Needed 240 times a year, this roller presses a rubber track to the ground under a sprayer robot, with its axis 55 mm above the track's inner face. The track's guide lugs are 20 mm high and stand 14 to 31 mm either side of its middle, where a sprocket's 15 mm wide teeth also pass, on a 93 mm tip radius centred 129 mm from the roller's axis. It turns in mud on two 20 × 47 × 14 bearings whose outer faces are 118 mm apart, behind 28 × 47 × 7 seals, and it may carry 2.5 kN on one edge and a side push of 1.5 kN from the lugs. The bearings' inner rings are clamped against a collar on the fixed axle, 26 mm in diameter and 90 mm long.

A plain 110 mm roller would run 55 + 93 − 129 = 19 mm into the sprocket's teeth. So it has two flanges, each 22 mm wide, joined by a 42 mm waist that clears the teeth by 15 mm and lets small stones through. The flanges' inner faces are 66 mm apart, 2 mm outside the lugs, with 3 mm chamfers to lead the lugs in.

It is turned from S235 bar in one piece, so no weld sees the load reverse at each turn. The side push at the rim bends the waist by 1,500 × 55 = 82 N·m. With its 32 mm bore the waist has 4,820 mm³, which gives 17 MPa.

The body is 134 mm long, leaving 8 mm outside each bearing for its seal. The seats are bored 0.02 mm under 47, so the turning outer rings are pressed in. One seat is 0.3 mm deeper, so the bearings can't be clamped against each other.

CAD program (build123d, mm):

```python
"""Roller hub."""

import math
from functools import cache
from build123d import *

SIDES = (-1, 1)  # left, right
BEARING_6204 = (20, 28.6, 47, 14)  # bore, inner ring, outside, width
GRIP = 0.02
END_PLAY = 0.3
SEAL_ROOM = 8
ROLLER_R = 55
RIM_Y = 33
ROLLER_HUB = (58, 134, 2 * ROLLER_R, 110)  # in one piece with the two flanges that run on the track
ROLLER_WAIST = (42, 2 * RIM_Y, 32)  # diameter, width, bore: stones pass between it and the sprocket's teeth
FLANGE_CHAMFERS = (3, 1)  # toward the guide lugs, and outside
EX, EY, EZ = Vector(1, 0, 0), Vector(0, 1, 0), Vector(0, 0, 1)
CUT = Mode.SUBTRACT
BASE = (Align.CENTER, Align.CENTER, Align.MIN)


def at(point, way=EZ, across=None):
    """A place whose z points along way."""
    if across is None:
        across = EY if abs(way.X) > 0.9 else EX
    return Plane(point, across, way).location


def contour(*corners, mode=Mode.ADD):
    """A polygon in the open sketch; a third number rounds that corner."""
    Polygon(*[corner[:2] for corner in corners], align=None, mode=mode)
    for x, y, radius in (corner for corner in corners if len(corner) == 3):
        fillet(vertices().sort_by_distance((x, y, 0))[0], radius)


def peg(d, start, length, way=EZ, mode=Mode.ADD):
    with Locations(at(start, way)):
        Cylinder(d / 2, length, align=BASE, mode=mode)


def turn(*rows, mode=Mode.ADD):
    """Revolves an outline of (diameter, z) or (diameter, z, corner radius) about z."""
    with BuildSketch(Plane.XZ) as section:
        contour(*[(row[0] / 2, *row[1:]) for row in rows])
    revolve(section.sketch, Axis.Z, mode=mode)


def lead_in(size):
    """Chamfers every rim at both ends of a turned piece."""
    rims = edges().filter_by(GeomType.CIRCLE).group_by(Axis.Z)
    chamfer(rims[0] + rims[-1], size)


def seat_depths(bearing):
    """Inboard and outboard; the outboard bearing stops on its inner ring, just short of the hub's shoulder."""
    return bearing[3] + SEAL_ROOM, bearing[3] + SEAL_ROOM + END_PLAY


def wheel_hub(hub, bearing, waist=None):
    """+z is outboard."""
    d, length, collar, collar_w = hub
    relief = bearing[2] - 7  # clears the inner ring
    with BuildPart() as body:
        peg(d, (0, 0, -length / 2), length)
        peg(collar, (0, 0, -collar_w / 2), collar_w)
        if waist:
            turn((waist[0], -waist[1] / 2), (collar + 2, -waist[1] / 2), (collar + 2, waist[1] / 2), (waist[0], waist[1] / 2), mode=CUT)
            for size, width in zip(FLANGE_CHAMFERS, (waist[1], collar_w)):
                rims = edges().filter_by(GeomType.CIRCLE).group_by(SortBy.RADIUS)[-1]
                chamfer([rim for rim in rims if math.isclose(abs(rim.arc_center.Z), width / 2)], size)
        peg(waist[2] if waist else relief, (0, 0, -length / 2), length, mode=CUT)
        for s, deep in zip(SIDES, seat_depths(bearing)):
            peg(relief, (0, 0, s * length / 2), deep + 2, -s * EZ, CUT)
            peg(bearing[2] - GRIP, (0, 0, s * length / 2), deep, -s * EZ, CUT)
        lead_in(0.8)
    return body.part


@cache
def make_roller_hub():
    return wheel_hub(ROLLER_HUB, BEARING_6204, ROLLER_WAIST)


result = make_roller_hub()
```
